Each side of a tracked robot's hull is closed by a wall that also carries the running gear. Coordinates (x, z) in mm, from mid-length and from the ground.

- Hull outline: (-437, 267), (-373, 315), (300, 315), (437, 215), (437, 100), (412, 75), (-287, 75). The folded skins that meet it have 3 mm inner bends in 3 mm sheet.
- The skins have tabs 30 x 3 at x -120 and 200, top and bottom. Two cross frames 3 thick start at x -200 and -10, with tabs 30 high centred on z 115.
- Four posts with 15.96 spigots at (-245, 180), (-70, 180), (105, 180) and (246, 203). Their spacing is set elsewhere. Each brings about 660 N, 91 mm out from the wall.
- A drive housing at (376, 137): spigot 69.96, eight M6 bolts on a 92 circle.
- A 6 mm backing plate lies inside, behind posts and housing.
- Welded all round; 120 a year.

With a 6 mm plate behind every loaded point, the wall itself needs no great thickness. I use 3 mm S235, like the skins it is welded to, and cut it flat by laser with every hole in one pass. It has no bends, so the same blank serves left and right.

The corners have a 6 mm radius, which is the outside of a 3 mm bend in 3 mm sheet, so wall and skin run flush. Notches and slots are 0.1 mm clear of the tabs at each end, so the hull locates itself for welding.

Welding shrinks the wall, and the posts' spacing is set elsewhere. Their holes are therefore 16.5 mm round 15.96 spigots, and the wall can't force them out of line. The drive's bore is 70.3 mm, about 0.17 clear all round, and its bolts get 6.6 mm holes.

The part in OpenSCAD (millimetres):

```openscad
// Hull side, drawn lying flat: the height z above the ground is y here, and the thickness runs along z.

$fn = 96;

function polar(radius, angle, centre = [0, 0]) = centre + radius * [cos(angle), sin(angle)];

CLEAR = [[3, 3.4], [4, 4.5], [5, 5.5], [6, 6.6], [8, 9], [10, 11]];  // ISO 273 clearance holes
SPROCKET = [376, 137];
PIVOT_X = -245;
PIVOT_Z = 180;
PIVOT_PITCH = 175;
PIVOTS = [for (k = [0:2]) [PIVOT_X + k * PIVOT_PITCH, PIVOT_Z]];
POSTS = concat(PIVOTS, [[246, 203]]);
POST_HOLE = 16.5;
HOUSING_SPIGOT_D = 70;
HOUSING_BOLTS = 8;
HOUSING_CIRCLE = 92;
HOUSING_M = 6;
HOUSING_HOLES = [for (k = [0:HOUSING_BOLTS - 1]) polar(HOUSING_CIRCLE / 2, 360 / HOUSING_BOLTS * k)];
HULL_T = 3;
HULL_BEND_R = 3;
FLOOR_Z = 75;
RIM_Z = 315;
TAIL_X = 437;
TAIL_CHAMFER = 25;
CREASE = [-437, 267];
NOSE_UP = 37;
NOSE_DOWN = 52;
RIM_END_X = 300;
TAIL_SLOPE = 36;
CHIN = polar((CREASE[1] - FLOOR_Z) / sin(NOSE_DOWN), -NOSE_DOWN, CREASE);
RIM_FRONT = polar((RIM_Z - CREASE[1]) / sin(NOSE_UP), NOSE_UP, CREASE);
RIM_END = [RIM_END_X, RIM_Z];
TAIL_SLOPE_L = (TAIL_X - RIM_END_X) / cos(TAIL_SLOPE);
TAIL_TOP = polar(TAIL_SLOPE_L, -TAIL_SLOPE, RIM_END);
TAIL_LOW = [[TAIL_X, FLOOR_Z + TAIL_CHAMFER], [TAIL_X - TAIL_CHAMFER, FLOOR_Z]];
// tabs locate floor, top frame and cross frames in the sides; welded over and ground flush
TAB_X = [-120, 200];
TAB_Z = 115;
TAB_L = 30;
TAB_PLAY = 0.1;
FRAME_X = [-200, -10];


module outline(points, radius = 0) {
    offset(r = radius) offset(delta = -radius) polygon(points);
}


module side() {
    linear_extrude(HULL_T)
        difference() {
            outline(concat([CREASE, RIM_FRONT, RIM_END, TAIL_TOP], TAIL_LOW, [CHIN]), HULL_BEND_R + HULL_T);
            for (x = TAB_X, z = [FLOOR_Z, RIM_Z])
                translate([x, z]) square([TAB_L + 2 * TAB_PLAY, 2 * HULL_T], center = true);
            for (x = FRAME_X)
                translate([x + HULL_T / 2, TAB_Z])
                    square([HULL_T + 2 * TAB_PLAY, TAB_L + 2 * TAB_PLAY], center = true);
            for (p = POSTS)
                translate(p) circle(d = POST_HOLE);
            translate(SPROCKET) {
                circle(r = HOUSING_SPIGOT_D / 2 + 0.15);
                for (p = HOUSING_HOLES)
                    translate(p) circle(d = lookup(HOUSING_M, CLEAR));
            }
        }
}

side();
```
